The side doors of our sandblast cabinet are pressed from 1.5 mm steel sheet, with a raised middle inside a flat rim. That middle is a flat area 438 mm wide and 440 high, with its upper front corner cut off at 39°. It needs something on its inner face to keep it from bowing and drumming.

The extractor can pull up to 250 Pa below room pressure, which is about 42 N over the flat area. The inner face lies 14 mm outboard of the rim's inner plane. Nothing may stand past that plane.

Abrasive flies about inside the chamber and mustn't collect on the part; loose grit slides on slopes of 40° or more. Each cabinet has a left and a right door, and one design should suit both. Quantity: 6,000 a year.

I use a channel folded from 1.5 mm steel, the same thickness as the door, so that the two spot-weld easily through the channel's web. It is laser-cut and folded with two straight bends.

The section is 38 mm wide and 12 mm high. It stays 2 mm behind the rim's plane. Its second moment is about 1,000 mm⁴, against 11 for a flat strip of the same width and thickness. If it took the whole suction load alone, 42 N × 472 mm / 8 = 2.5 N·m on 113 mm³ gives 22 MPa.

At 472 mm long it runs slantwise from near the top of the flat area to near the bottom, about 61° from level. Grit that lands in the open channel slides down and out of its end; a level channel would hold it. The part is symmetrical, so it fits either door.

The model, in CadQuery:

```python
"""Door stiffener. A channel, spot-welded by its web across the inside of the door."""

from math import dist
import cadquery as cq

SHEET = 1.5  # inside bend radii are one thickness throughout
DOOR_SHEET = SHEET
STIFFENER_ENDS, STIFFENER = ((92, 1398), (-135, 984)), (38, 12)


def channel(width, height, sheet, length):
    """A U section that hangs under its web."""
    foot = cq.Workplane("XY", origin=(0, 0, -height))
    inside = (
        foot.box(length, width - 2 * sheet, height - sheet, centered=(True, True, False))
        .edges("|X and >Z")
        .fillet(sheet)
    )
    return (
        foot.box(length, width, height, centered=(True, True, False))
        .edges("|X and >Z")
        .fillet(2 * sheet)
        .cut(inside)
    )


half = dist(*STIFFENER_ENDS) / 2
stiffener = channel(*STIFFENER, DOOR_SHEET, 2 * half)

result = stiffener
```
